- The beam of a small gantry: it lies on a carriage, passes under a tray and holds two upright side plates square and at the right distance.
- Datum: middle of the carriage's top face; x is the travel, y across.
- Carriage: top 50 x 78 mm, M4 threads at x = ±12, y = ±14.5.
- Side plates: 40 mm wide in x, inner faces at y = ±96.
- Foot blocks, 10 mm thick, under beam and plates, y = ±84 to ±104: M4 clearance holes at x = ±11, y = ±88, and a 3 mm dowel standing up 6 mm at x = 0, y = ±88.
- Tray: underside 18 mm above the datum.
- Load: about 6 N of motor, gears and plate, centred near y = -120; 30 N along x from sweeping.
- Indoors, dry. Yearly need: one.

The plates' distance is the size that matters, so the beam's ends set it: a 40 x 8 mm flat bar of aluminium 6061-T6, sawn and then milled square to 192 mm. The plates butt against these ends, and no spacers or shims are needed.

The 8 mm thickness leaves 10 mm under the tray, enough for the screw heads. It is also stiff enough: 6 N acting 81 mm outside the carriage's edge gives 0.49 N m, or 1.1 MPa in the bar, and tilts that end by about 0.15 mrad.

Four 4.5 mm holes take screws down into the carriage. Four M4 threads near the ends take screws from below, through the foot blocks. One 3.1 mm hole at each end slips over the dowel and places the foot block; the screws only clamp. All holes go straight through, so they are drilled from one side in one setting.

CAD program (build123d, mm):

```python
"""Crossmember."""

from build123d import *

BLOCK_SCREWS = [(a * 12, b * 14.5) for a in (-1, 1) for b in (-1, 1)]
BAR_W, BAR_T = 40, 8  # flat bar of side plates and crossmember
PLATE_Y = 96
CROSS_L = 2 * PLATE_Y  # its milled ends set the plates apart
DOWEL_SLIP = 3.1
FOOT_W = 20
FOOT_PITCH = (22, 12)
FOOT_Y = PLATE_Y + BAR_T - FOOT_W / 2
LOW = (Align.CENTER, Align.CENTER, Align.MIN)
CLEAR = {3: 3.4, 4: 4.5}  # clearance holes
CROSS_TAPS = [(a * FOOT_PITCH[0] / 2, b * (FOOT_Y - FOOT_PITCH[1] / 2)) for a in (-1, 1) for b in (-1, 1)]
CROSS_DOWELS = [(0, b * (FOOT_Y - FOOT_PITCH[1] / 2)) for b in (-1, 1)]

with BuildPart() as bar:
    Box(BAR_W, CROSS_L, BAR_T, align=LOW)
    with Locations(*[(x, y, BAR_T) for x, y in BLOCK_SCREWS]):
        Hole(CLEAR[4] / 2)
    with Locations(*[(x, y, BAR_T) for x, y in CROSS_TAPS]):
        Hole(2)  # M4
    with Locations(*[(x, y, BAR_T) for x, y in CROSS_DOWELS]):
        Hole(DOWEL_SLIP / 2)

result = bar.part
```
